A robot's straight track stands on a welded steel bed with an open trough along its top. This part is the trough's floor in one half of the bed; two are needed a year.

Heights count from the ground.
- The bed half is 4,300 mm long. Its two side webs are 15 mm steel, with inner faces 540 mm apart.
- Cross ribs stand under the floor every 860 mm, with their tops at 420 mm.
- Two trough walls of 8 mm steel will be welded upright on the floor, 320 mm apart inside. With web and top strip they form a closed cell behind each rail.
- The floor ties the webs together.
- A fitter may stand in the trough: 1.5 kN.
- Dry indoor use; the whole bed is painted.

Between two webs and over four ribs, a plain rectangle of 540 x 4,300 mm fills the space. It is laser-cut from S235 like the rest of the bed, so every seam is an ordinary steel weld. One length without a joint keeps the webs parallel along the whole half.

The thickness is my choice: 8 mm, like the walls that stand on it. A fitter's 1.5 kN in the middle of the 320 mm trough gives 1,500 × 320 / 4 = 120,000 N·mm. Spread over a strip 320 mm wide, with a section modulus of 320 × 8² / 6 = 3,413 mm³, that is 35 MPa. The floor has no holes or folds.

CAD program (FreeCAD, mm):

```python
"""Straight trough floor."""

import FreeCAD as App
import Part
from FreeCAD import Vector

TRACK_LONG = 8600
BED_HALF = 285
BED_WEB = 15
BED_SKIN = 8
TROUGH_UP = 420

# The share of a bed that is welded as one: the straight bed is two, to go through the paint shop
weldment = 0.5

result = Part.makeBox(
    2 * (BED_HALF - BED_WEB),
    weldment * TRACK_LONG,
    BED_SKIN,
    Vector(BED_WEB - BED_HALF, 0, TROUGH_UP),
)
Part.show(result)
```
